Eight small optical sensors look at the floor round a mobile robot, through holes in the underside of its plastic covers. Each needs a holder inside the cover that aims it.

The datum is the middle of the hole, on the cover's inner surface.
- The hole is 10 mm across, in a 3 mm ABS wall.
- The beam passes through the middle of the hole, halfway through the wall. It leans 39° from the wall's normal, so that it looks outward.
- The sensor is a barrel 8 mm across and 22 mm long, with its lead at the back. It must slide in from behind.
- The cover's outer wall rises about 11.4 mm outward of the datum, with an inside corner radius of 3 mm. It leans 6° outward from the holed wall's normal.
- Inward of the datum the holed wall ends after 7.7 mm, where it is cut away over a castor.
- No screw may show on the cover.
- The load is the sensor's 8 g, with the shaking of driving.
- 240 a year.

The angle is the whole job, so the holder is one block with a slanted bore. At 240 a year a mould isn't worth waiting for; I print it in PETG.

It stands on its sole, which is also the face that is bonded to the cover. The bore then leans 39° from the vertical and needs no support. The bevel under the heel does: it leans 63°, over a length of 4 mm, and gets a little support that breaks off.

The bore is 8.2 mm wide for the 8 mm barrel and 12 mm deep. It ends on a step, where a 6 mm hole carries on to the cover. The step sets the lens 8 mm behind the middle of the cover's hole, out of reach of knocks. A drop of adhesive at the back of the bore keeps the barrel on the step; with 0.2 mm of play it would otherwise shake loose. The block is 14 mm wide, which leaves 2.9 mm beside the barrel.

Its nose reaches 11.5 mm forward, to within about half a millimetre of the sloping outer wall, so it is placed by pushing it up to that wall. Along the wall it is set by eye, with the beam's opening midway across the cover's hole. A bevel under the nose clears the inside corner. The sole gives about 15 x 14 mm for the adhesive, less the cover's 10 mm hole.

The part in build123d (millimetres):

```python
"""Sensor holder. Its sole is bonded to the cover's underside."""

import math
from collections import namedtuple
from build123d import *

CORNER_R = 56
COVER_WALL = 3
COVER_STEP = 5
COVER_DRAFT = 6
PROXIMITY_OUT = 37
PROXIMITY_D = 8
PROXIMITY_TILT = 45
PROXIMITY_BACK = 8
HOLDER_W, HOLDER_L = 14, 20
UP, DOWN = (0, 0, 1), (0, 0, -1)


def chamfered(points):
    """A closed outline in which (r, z, c) is a corner chamfered by c."""
    out = []
    for k, (r, z, *c) in enumerate(points):
        for other in (points[k - 1], points[(k + 1) % len(points)]) if c else ():
            share = c[0] / math.dist((r, z), other[:2])
            out.append((r + (other[0] - r) * share, z + (other[1] - z) * share))
        out += [] if c else [(r, z)]
    return out


def rounded(points):
    """A face in which (x, y, r) is a corner of radius r."""
    face = Face(Wire.make_polygon([p[:2] for p in points]))
    for x, y, r in (p for p in points if len(p) == 3):
        face = face.fillet_2d(r, [face.vertices().sort_by_distance((x, y, 0))[0]])
    return face if face.normal_at().Z > 0 else -face


def section(points):
    """The half section of a round piece, to be revolved about z."""
    return Face(Wire.make_polygon([(r, 0, z) for r, z in chamfered(points)]))


def facing(at, way):
    """The place of a screw or a drill that goes in at a point, along a way."""
    return Plane(at, z_dir=-Vector(way)).location


Bore = namedtuple("Bore", "at way d depth thread sink seat reamed through", defaults=(None, 0, None, False, True))


def bore_section(hole):
    r, over = hole.d / 2, 0.6
    wall = [(r, over), (r, -hole.depth - over * hole.through)]
    if hole.thread:
        major, length = hole.thread[0] / 2, hole.thread[2]
        wall = [(major, over), (major, -length - over)] if hole.through else [(major, over), (major, -length), (r, -length), wall[1]]
    elif hole.sink:
        wall[:1] = [(hole.sink / 2 + over, over), (r, r - hole.sink / 2)]
    elif hole.seat:
        wall[:1] = [(hole.seat[0] / 2, over), (hole.seat[0] / 2, -hole.seat[1]), (r, -hole.seat[1])]
    return section([(0, over), *wall, (0, wall[-1][1] - (0 if hole.through else 0.6 * r))])


def drill(holes):
    """Cuts the holes from the piece that is being built."""
    add([Solid.revolve(bore_section(h), 360, Axis.Z).moved(facing(h.at, h.way)) for h in holes], mode=Mode.SUBTRACT)


BEAM = Pos(0, 0, -COVER_WALL / 2) * Rot(0, COVER_DRAFT - PROXIMITY_TILT, 0)  # in a holder: z runs back along the beam from the middle of the cover's hole


def point(place, at=(0, 0, 0)):
    return [round(v, 3) for v in (place * Pos(at)).position]


def heading(place, way=UP):
    return [round(v, 5) for v in (place * Pos(way)).position - place.position]


nose, half = CORNER_R - COVER_STEP - COVER_WALL - PROXIMITY_OUT + 0.5, HOLDER_W / 2
upper, lower = [tuple((BEAM * Pos(side * half, 0, HOLDER_L)).position)[::2] for side in (1, -1)]
with BuildPart() as holder:
    extrude(Plane.XZ * rounded([(-8, 0), (nose - 4, 0), (nose, 4.5), (nose, 7), upper, lower, (-12, 2)]), half, both=True)
    drill([Bore(point(BEAM, (0, 0, HOLDER_L)), heading(BEAM, DOWN), PROXIMITY_D - 2, HOLDER_L, seat=(PROXIMITY_D + 0.2, HOLDER_L - PROXIMITY_BACK))])

result = holder.part
```
